A mesh litter bag inside a robot's cage narrows at its rear end to a ring. The ring joins the cloth to a slotted end cap that can be taken off.

- The cloth meets the ring at a diameter of 88 mm and is sewn on by hand.
- The end cap has a male thread M80 × 1.5, 6.5 mm long, then a 2.5 mm relief, then a rim 89 mm across that closes on the ring's rear face.
- The cage leaves 105 mm of diameter around the ring.
- When the full bag is lifted out by its mouth, up to 20 N of litter rests on this end.
- A peg in the cage's tail snaps into the end cap. It lets go at a pull of about 40 N, which reaches it through the cloth and the ring.
- It lies in sea water and sun, and is handled with wet gloves.
- One goes in each robot: 40 a year.

Polypropylene takes up almost no water, so a large plastic thread still turns after weeks in the harbour, and it floats if dropped. Plain polypropylene goes brittle in the sun, so the tube must be of a UV-stabilised grade. Forty a year are turned from thick tube, which wastes less than solid bar.

The ring has two zones. The rear 9 mm carries the M80 × 1.5 thread in a 4 mm wall; this takes the cap's 6.5 mm of thread and its relief, so the rim closes on the end face. The front 5 mm is a plain lip, bored to 81 mm, for the cloth.

Eighteen holes of 1.6 mm run through the middle of the lip. The worst pull comes when a full bag is lifted straight up off the peg: it puts (20 + 40) / 18 = 3.3 N on each, if the stitches share it evenly. Keeping the stitches ahead of the thread means that they never foul the cap. The holes are drilled in an indexing jig.

The part in build123d (millimetres):

```python
"""Bag ring."""

from build123d import *

BAG_RING_L = 9
BAG_RING_D = 88
BAG_LIP = 5
BAG_LIP_BORE = 81
STITCH_D = 1.6
STITCHES = 18
ROSETTE_THREAD = 80
CUT = Mode.SUBTRACT


def outline(points, plane=Plane.XY):
    """A closed sketch through points; an inner list is a smooth curve."""
    runs = [p if isinstance(p, list) else [p] for p in points]
    with BuildSketch(plane) as sketch:
        with BuildLine():
            for run, following in zip(runs, runs[1:] + runs[:1]):
                if len(run) > 1:
                    Spline(*run)
                if run[-1] != following[0]:
                    Line(run[-1], following[0])
        make_face()
    return sketch.sketch


def lathe(points):
    """The half section of a round piece about Z, from (radius, height) points."""
    return outline(points, Plane.XZ)


def bar(d, start, end):
    way = Vector(end) - Vector(start)
    return Solid.make_cylinder(d / 2, way.length, Plane(start, z_dir=way))


with BuildPart() as ring:
    revolve(lathe([(BAG_LIP_BORE / 2, -BAG_LIP), (BAG_RING_D / 2, -BAG_LIP), (BAG_RING_D / 2, BAG_RING_L), (ROSETTE_THREAD / 2, BAG_RING_L), (ROSETTE_THREAD / 2, 0), (BAG_LIP_BORE / 2, 0)]), Axis.Z)  # M80 x 1.5
    with Locations((0, 0, -BAG_LIP / 2)), PolarLocations(0, STITCHES):
        add(bar(STITCH_D, (ROSETTE_THREAD / 2, 0, 0), (BAG_RING_D / 2 + 1, 0, 0)), mode=CUT)  # stitch holes

result = ring.part
```
